A towed spreader speeds up its disc 2.4 times with a pair of straight bevel gears at 90 degrees; this is the large one. Measure along its axis from the point where the shafts cross. The pinion has 10 teeth of module 4 at the large end, 25 degrees pressure angle, a profile shift of +0.25 and a face 14 mm wide. The gear sits on a 20 mm shaft between a shoulder at 19 mm and a ball bearing at 45 mm, whose inner ring is 27 mm across. A key 6 mm wide and 20 mm long, centred at 32 mm, stands up to 12.5 mm from the axis. The case leaves a radius of 52 mm. The gear turns in grease at up to 155 rpm and takes 220 N m if the disc jams. The maker can't cut gear teeth. 600 a year.

The ratio asks for 24 teeth. Since the shop can't cut them, the gear is cast close to shape in 42CrMo4, from a wax pattern. The coarse module suits this, and 0.6 mm of backlash in the pair absorbs the casting's errors. The profile shift is -0.25, the counterpart of the pinion's. The tips reach 98 mm across, inside the case.

A jam puts 220 N m / 41.5 mm = 5.3 kN on the teeth at mid-face, so they are hardened to 48 HRC.

The hub is 40 mm in diameter but steps down to 25 mm for its last millimetre. There it presses on the bearing's inner ring and touches nothing that stands still.

After casting, the hub is turned and the keyway broached right through, 0.3 mm clear above the key. Hardening distorts the bore, so this is ground last, to 20.03 mm, and slides over the shaft.

The part in FreeCAD (millimetres):

```python
"""Bevel gear."""

import math
import FreeCAD as App
import Part
from FreeCAD import Vector

MODULE, GEAR_TEETH, PINION_TEETH, PRESSURE, FACE_W = 4, 24, 10, 25, 14
ADDENDUM, DEDENDUM, SHIFT, BACKLASH = 0.85, 1.1, 0.25, 0.6
SHAFT_D = 20
COLLAR_D = 25
SLIP_BORE = SHAFT_D + 0.03
KEY_W = 6
KEYWAY_TO = 12.8
GEAR_TOE = 19
GEAR_HUB_D = 40
BEARING_Y = 45


def tan(angle):
    return math.tan(math.radians(angle))


def polar(radius, angle):
    return Vector(radius * math.cos(math.radians(angle)), radius * math.sin(math.radians(angle)), 0)


def turned(profile):
    """A solid round the z axis from its (r, z) outline."""
    points = [Vector(r, 0, z) for r, z in profile]
    face = Part.Face(Part.makePolygon(points + points[:1]))
    return face.revolve(Vector(0, 0, 0), Vector(0, 0, 1), 360)


def bevel_points(teeth, mate, shift):
    """Pitch cone angle and length, (r, z) from the apex of tooth tip and rim at the heel, and the toe's size as a fraction of the heel's."""
    angle, cone = math.degrees(math.atan2(teeth, mate)), MODULE * math.hypot(teeth, mate) / 2
    tip, rim = (polar(cone, 90 - angle) + polar(h * MODULE, -angle) for h in (ADDENDUM + shift, shift - DEDENDUM - 1))
    return angle, cone, tip, rim, 1 - FACE_W / cone


def bevel_gear(teeth, mate, shift, toe, hub):
    """Straight bevel teeth: the involute of the back cone, drawn in toward the apex."""
    angle, cone, tip, rim, small = bevel_points(teeth, mate, shift)
    pitch = cone * tan(angle)
    base, root = pitch * math.cos(math.radians(PRESSURE)), pitch + (shift - DEDENDUM) * MODULE
    gap = (MODULE * (math.pi / 2 - 2 * shift * tan(PRESSURE)) + BACKLASH / 2) / 2 / pitch

    def flank(r):
        roll = math.acos(min(base / r, 1))
        return polar(r, math.degrees(gap + math.tan(roll) - roll - tan(PRESSURE)) + PRESSURE) - Vector(pitch, 0, 0)

    end = pitch + (ADDENDUM + shift) * MODULE + 0.5
    low, middle, high = [flank(r) for r in (root, (root + end) / 2, end)]

    # root fillet, tangent to the floor of the space and to the flank's arc
    fillet = 0.25 * MODULE
    circle = Part.Circle(low, middle, high)
    x = low.x + fillet
    y = circle.Center.y - math.sqrt((circle.Radius + fillet) ** 2 - (x - circle.Center.x) ** 2)
    centre = Vector(x, y, 0)
    to_floor = Vector(-fillet, 0, 0)
    to_flank = (circle.Center - centre).normalize() * fillet
    to_bend = (to_floor + to_flank).normalize() * fillet
    outline = [centre + to_floor, centre + to_bend, centre + to_flank, middle, high]

    def section(size):
        left = [Vector(p.x, p.y, cone) * size for p in outline]
        right = [Vector(p.x, -p.y, p.z) for p in reversed(left)]
        top = Vector(end - pitch + 1, 0, cone) * size
        curves = [
            Part.Arc(*left[:3]),
            Part.Arc(*left[2:]),
            Part.LineSegment(left[-1], top),
            Part.LineSegment(top, right[0]),
            Part.Arc(*right[:3]),
            Part.Arc(*right[2:]),
            Part.LineSegment(right[-1], left[0]),
        ]
        return Part.Wire([c.toShape() for c in curves])

    space = Part.makeLoft([section(small - 0.1), section(1.05)], True, True)
    space.rotate(Vector(0, 0, 0), Vector(0, 1, 0), angle)
    toe_tip = tip * small
    gear = turned([
        (0, toe),
        (toe_tip.x - (toe - toe_tip.y) / tan(angle), toe),
        (toe_tip.x, toe_tip.y),
        (tip.x, tip.y),
        (rim.x, rim.y),
        (hub[0][0], rim.y),
        *hub,
        (0, hub[-1][1]),
    ])
    for i in range(teeth):
        cutter = space.copy()
        cutter.rotate(Vector(0, 0, 0), Vector(0, 0, 1), 360 / teeth * i)
        gear = gear.cut(cutter)
    return gear


def gear_blank():
    hub = [(GEAR_HUB_D / 2, BEARING_Y - 1), (COLLAR_D / 2, BEARING_Y - 1), (COLLAR_D / 2, BEARING_Y)]  # bears on the inner ring only
    gear = bevel_gear(GEAR_TEETH, PINION_TEETH, -SHIFT, GEAR_TOE, hub)
    circles = [
        e for e in gear.Edges
        if isinstance(e.Curve, Part.Circle) and abs(e.Curve.Radius - GEAR_HUB_D / 2) < 0.01
    ]
    return gear.makeFillet(2, [min(circles, key=lambda e: e.Curve.Center.z)])


bore = Part.makeCylinder(SLIP_BORE / 2, BEARING_Y)
keyway = Part.makeBox(KEYWAY_TO, KEY_W, BEARING_Y, Vector(0, -KEY_W / 2, 0))

result = gear_blank().cut(bore).cut(keyway)
Part.show(result)
```
